- Carries the motor that drives a robot's lift, and slides to tension its belt.
- Motor, hanging below: 40 mm square flange 5 mm thick, 30 mm pilot 2.5 high, four 4.5 mm holes on a 46 mm circle. Its screws can only be driven from below.
- Frame: a flat floor in a pocket 64 mm wide, its corners rounded to 6.5 mm, with a slot for the motor. Around the motor's axis are four M4 threads, 40 mm apart along the belt and 50 across.
- Room from the axis: 33 mm toward the driven pulley, 34 mm away from it. The motor's pulley turns 6 mm above the floor.
- Adjustment: 2.5 mm each way along the belt. Two M4 jack screws push on the edge, 27 mm to each side of the axis and 2.4 mm above the floor.
- Belt: 38 N a span at rest; at peak torque the two spans differ by 60 N.
- 200 a year.

Only 6 mm lie between floor and pulley, so the plate must be thin and still hold threads. Steel does both: S235, 4.76 mm thick, laser-cut, then bored and tapped.

The motor's screws come from below, so the four holes on 46 mm are tapped M4 and use the full thickness. The 30 mm bore is H7 and takes the pilot.

At 63 mm the plate is 0.5 mm narrower than its pocket on each side, so the pocket's walls guide it and keep the belt straight. It is 56 mm long, which leaves 5 mm ahead of it and 6 behind. Ahead, the pocket's rounded corners stop the plate's own corners sooner: after just over 2.5 mm if it lies exactly in the middle, but after only 0.5 mm if it lies against a wall. As drawn, the 2.5 mm forward is therefore not assured. The two front corners must be cut off at a slant, 4.5 mm along the belt and 2.5 across: the plate then slides 3 mm even along a wall, and its edge stays flat at the jack screws. Four slots, 4.5 mm wide and 9.5 long, allow the 2.5 mm each way.

The corners have only a 2 mm radius, so the edge is still flat where the jack screws press. These set the tension; the four clamp screws then hold it by friction.

The model, in build123d:

```python
"""Lift tension plate, drawn upside down: z = 0 is its upper face, and the face at z = 4.76 lies on the frame's floor and takes the motor.
The origin is on the motor's axis, and the belt runs along x."""

from math import cos, radians, sin
from types import SimpleNamespace as Sizes
from build123d import *

def polar(radius, angle, centre=(0, 0)):
    return (centre[0] + radius * cos(radians(angle)), centre[1] + radius * sin(radians(angle)))


def circle_of(count, d, start=0, centre=(0, 0)):
    """Points of a bolt circle."""
    return [polar(d / 2, start + k * 360 / count, centre) for k in range(count)]


def grid(dx, dy, centre=(0, 0)):
    """The four corners of a hole pattern."""
    return [(centre[0] + i * dx / 2, centre[1] + j * dy / 2) for i, j in ((-1, -1), (1, -1), (1, 1), (-1, 1))]


CLEAR = {3: 3.4, 4: 4.5, 5: 5.5, 6: 6.6, 8: 9, 10: 11}  # ISO 273 medium
LEAD_IN = 0.5
O = [(0, 0)]
SERVO_100 = Sizes(frame=40, pilot=30, pilot_h=2.5, circle=46, screw=4, flange=5, shaft=8, shaft_l=25, key=3, key_l=14,
                  body=50, brake=0, encoder=18, rotor=18, rotor_l=30, plug=8)
TENSION_PLATE, TENSION_T, TENSION_SLOTS, TENSION_TRAVEL = (56, 63), 4.76, (40, 50), 5


def outline(*corners):
    """A flat shape through corners (x, y) or (x, y, radius)."""
    with BuildSketch() as sketch:
        Polygon(*[c[:2] for c in corners], align=None)
        for x, y, radius in (c for c in corners if len(c) > 2 and c[2]):
            fillet(sketch.vertices().sort_by_distance((x, y, 0))[0], radius)
    return sketch.sketch


def oblong(x0, x1, y0, y1, radius=0):
    return outline((x0, y0, radius), (x1, y0, radius), (x1, y1, radius), (x0, y1, radius))


def centred(width, height, radius=0, at=(0, 0)):
    return oblong(at[0] - width / 2, at[0] + width / 2, at[1] - height / 2, at[1] + height / 2, radius)


def layer(shape, z0, z1, plane=Plane.XY, mode=Mode.ADD):
    """Extrudes a flat shape between two levels of a plane."""
    extrude(plane.offset(z0) * shape, amount=z1 - z0, dir=plane.z_dir, mode=mode)


def pocket(shape, z0, z1, plane=Plane.XY):
    layer(shape, z0, z1, plane, Mode.SUBTRACT)


def bosses(points, d, z0, z1, plane=Plane.XY, mode=Mode.ADD):
    with Locations(plane.offset((z0 + z1) / 2)), Locations(*points):
        Cylinder(d / 2, abs(z1 - z0), mode=mode)


def holes(points, d, z0, z1, plane=Plane.XY):
    bosses(points, d, z0, z1, plane, Mode.SUBTRACT)


def countersinks(points, d, top_d, face, way, plane=Plane.XY):
    """90 degree mouths on holes of d; way is +1 or -1, into the metal."""
    depth = (top_d - d) / 2
    with Locations(plane.offset(face + way * depth / 2)), Locations(*points):
        Cone(*(top_d / 2, d / 2)[::way], depth, mode=Mode.SUBTRACT)


def seats(points, d, face, bottom, plane=Plane.XY):
    """Fitted bores with a lead-in at the face."""
    holes(points, d, face, bottom, plane)
    countersinks(points, d, d + 2 * LEAD_IN, face, 1 if bottom > face else -1, plane)


def motor_screws(s, centre=(0, 0)):
    return circle_of(4, s.circle, 45, centre)


def tension_slots():
    return [centred(CLEAR[4] + TENSION_TRAVEL, CLEAR[4], CLEAR[4] / 2 - 0.01, at) for at in grid(*TENSION_SLOTS)]


def tension_plate(hole):
    layer(centred(*TENSION_PLATE, 2), 0, TENSION_T)
    seats(O, SERVO_100.pilot, TENSION_T, 0)
    holes(motor_screws(SERVO_100), hole, 0, TENSION_T)
    for slot in tension_slots():
        pocket(slot, 0, TENSION_T)


with BuildPart() as part:
    tension_plate(4)

result = part.part
```
